Inside a heater's round column (53.5 mm inner radius, closed on top at z 432) something must carry a 3.2 kg tilting head and the mains wiring. x is sideways, y back from the column's axis, z up from the floor.

- Seat at z 85.1; four M4 screws come up at x ±13, y 15 and 35. Motor leads rise on the axis and must get inside.
- Pivot screws M8 at y 15, z 416, and stop screws M4 at y 13.3, z 396.1, in outer faces 50 mm apart.
- Two springs of 1.2 mm wire pull up with 53 N each at x ±24, y 39, z 268.
- Fitted from behind: M3 screws at (x, z) = (±11, 160), (0, 228), (0, 285), (0, 325), (11, 345); an M4 earth stud at (0, 263), whose screw goes in from the front; a 14 mm grommet at (0, 388).
- Column bosses of 8.4 mm pass through at z 190 and 414. The column's front is flattened: above z 150 its inner face is at y -0.5, and only its ribs at z 190 and 414 bear at y 3.
- Bending at the seat: 10 N m. 100,000 a year.

Springs pull on this part all its life, so plastic would creep. I use 2 mm galvanised DX51D, cut and bent in a progressive die.

The section is a channel with its web in front, at y 3, and its back open, so the wiring and the screws that hold it are reached from behind. The flanges' outer faces are the 50 mm faces for the pivot. They run back to y 44 at the bottom, for depth and for the spring hooks, and narrow to y 30 above z 272.5.

At the foot the flanges turn inwards as two feet, 35 mm long, over the four screws. The 10 N m tries to lift the rear pair about the feet's front edge, 26 mm away: 10 / 0.026 / 2 = 190 N per screw. The flanges pull 11 mm outside the screws, and the feet pry on their inner edges, 7 mm inside them, which can raise this to 190 × 18 / 7 = 490 N, still modest for M4. The web starts only at z 102, which leaves a window for the motor leads.

Two millimetres is too thin for a good thread, so the tapped holes have drawn collars that lengthen them to 3.3 mm. The column's bosses pass through 9.4 mm holes.

The part in CadQuery (millimetres):

```python
"""Post. A channel that is open to the rear, so that all its wiring is reached with the column's rear off."""

import cadquery as cq
from math import cos, radians, sin

CLEAR = {2.9: 3.2, 3: 3.4, 4: 4.5, 4.2: 4.5, 8: 8.2, 10: 10.2}
COLLAR_H = {0.5: 0.6, 0.6: 0.7, 2: 1.3}
SEAT_Z = 80.5
CLIP_REACH = 11
THRUST_T = 1.6
TABLE_T = 3
TABLE_Z = SEAT_Z + THRUST_T
POST_SCREW_X = 13
POST_SCREWS = [(x, y) for x in (-POST_SCREW_X, POST_SCREW_X) for y in (15, 35)]
COLUMN_SCREWS = (190, 414)
LEADS_Z = 388
GROMMET_D = 14
POST_T, POST_X, POST_FRONT, POST_BACK, POST_WAIST, POST_FOOT, WEB_Z = 2, 25, 3, 44, 30, 19, 102
SADDLE_Z, SADDLE_EARS, BLOCK_Z, EARTH_Z, TIP_Z, TIP_EARS, SLEEVE_CLIP_Z = 160, 11, 228, 263, 305, 20, 345
POST_Z, WEB_Y = TABLE_Z + TABLE_T, POST_FRONT + POST_T
PIVOT_Y = 15
PIVOT_Z = 416
EYE_R = 12
STOP_R = 20
STOP_ANGLE = 5
STOP_Y, STOP_Z = PIVOT_Y - STOP_R * sin(radians(STOP_ANGLE)), PIVOT_Z - STOP_R * cos(radians(STOP_ANGLE))
ANCHOR_Y = 39
ANCHOR_Z = 268
HOOK_HOLE = 2.5
HOOK_EDGE = 4.5


def rounded_block(half_width, front, radius):
    """A block with its two front uprights rounded."""
    depth = POST_BACK - POST_FRONT
    return (
        cq.Workplane("XY", origin=(0, front + depth / 2, POST_Z + 2 * t))
        .rect(2 * half_width, depth)
        .extrude(top)
        .edges("|Z and <Y")
        .fillet(radius)
    )


def collared(part, face, places, size, thickness):
    """Sheet with drawn collars. The places lie on the face where the screws go in."""
    height = COLLAR_H[thickness]
    collars = (
        face.workplane(offset=thickness / 2)
        .pushPoints(places)
        .circle((size + thickness) / 2)
        .extrude(thickness / 2 + height)
    )
    holes = face.pushPoints(places).circle(size / 2).extrude(thickness + height)
    return part.union(collars).cut(holes)


t, top, heel, ledge = POST_T, PIVOT_Z + EYE_R, POST_FRONT + 3 * POST_T, ANCHOR_Z + HOOK_EDGE
channel = rounded_block(POST_X, POST_FRONT, 2 * t).cut(rounded_block(POST_X - t, WEB_Y, t))

side = (
    cq.Workplane("YZ")
    .polyline([(heel, POST_Z), (heel, WEB_Z), (POST_FRONT, WEB_Z), (POST_FRONT, top), (POST_WAIST, top),
               (POST_WAIST, ledge), (POST_BACK, ledge), (POST_BACK, POST_Z)])
    .close()
    .extrude(POST_X, both=True)
)
for y, z, radius in ((heel, WEB_Z, 1.5), (POST_WAIST, top, EYE_R), (POST_WAIST, ledge, 2), (POST_BACK, ledge, 3)):
    side = side.edges("|X").edges(cq.selectors.NearestToPointSelector((0, y, z))).fillet(radius)
for y, z, hole in ((PIVOT_Y, PIVOT_Z, CLEAR[8]), (STOP_Y, STOP_Z, CLEAR[4]), (ANCHOR_Y, ANCHOR_Z, HOOK_HOLE)):
    side = side.cut(cq.Workplane("YZ").moveTo(y, z).circle(hole / 2).extrude(POST_X + 1, both=True))
post = channel.intersect(side)

# feet
foot = (
    cq.Workplane("XZ", origin=(0, heel, 0))
    .moveTo(POST_X - POST_FOOT, POST_Z)
    .lineTo(POST_X - 2 * t, POST_Z)
    .tangentArcPoint((POST_X, POST_Z + 2 * t), relative=False)
    .lineTo(POST_X, POST_Z + 2 * t + 1)
    .lineTo(POST_X - t, POST_Z + 2 * t + 1)
    .lineTo(POST_X - t, POST_Z + 2 * t)
    .tangentArcPoint((POST_X - 2 * t, POST_Z + t), relative=False)
    .lineTo(POST_X - POST_FOOT, POST_Z + t)
    .close()
    .extrude(heel - POST_BACK)
    .edges("|Z")
    .edges("<X")
    .fillet(2)
)
post = post.union(foot).union(foot.mirror("YZ"))

web = cq.Workplane("XZ", origin=(0, WEB_Y, 0))
for z, hole in (*((z, 9.4) for z in COLUMN_SCREWS), (EARTH_Z, CLEAR[4]), (LEADS_Z, GROMMET_D)):
    post = post.cut(web.moveTo(0, z).circle(hole / 2).extrude(t))
screws = [(-SADDLE_EARS, SADDLE_Z), (SADDLE_EARS, SADDLE_Z), (0, BLOCK_Z), (0, TIP_Z - TIP_EARS), (0, TIP_Z + TIP_EARS), (CLIP_REACH, SLEEVE_CLIP_Z)]

post = collared(post, web, screws, 3, t)
result = collared(post, cq.Workplane("XY", origin=(0, 0, POST_Z)), POST_SCREWS, 4, t)
```
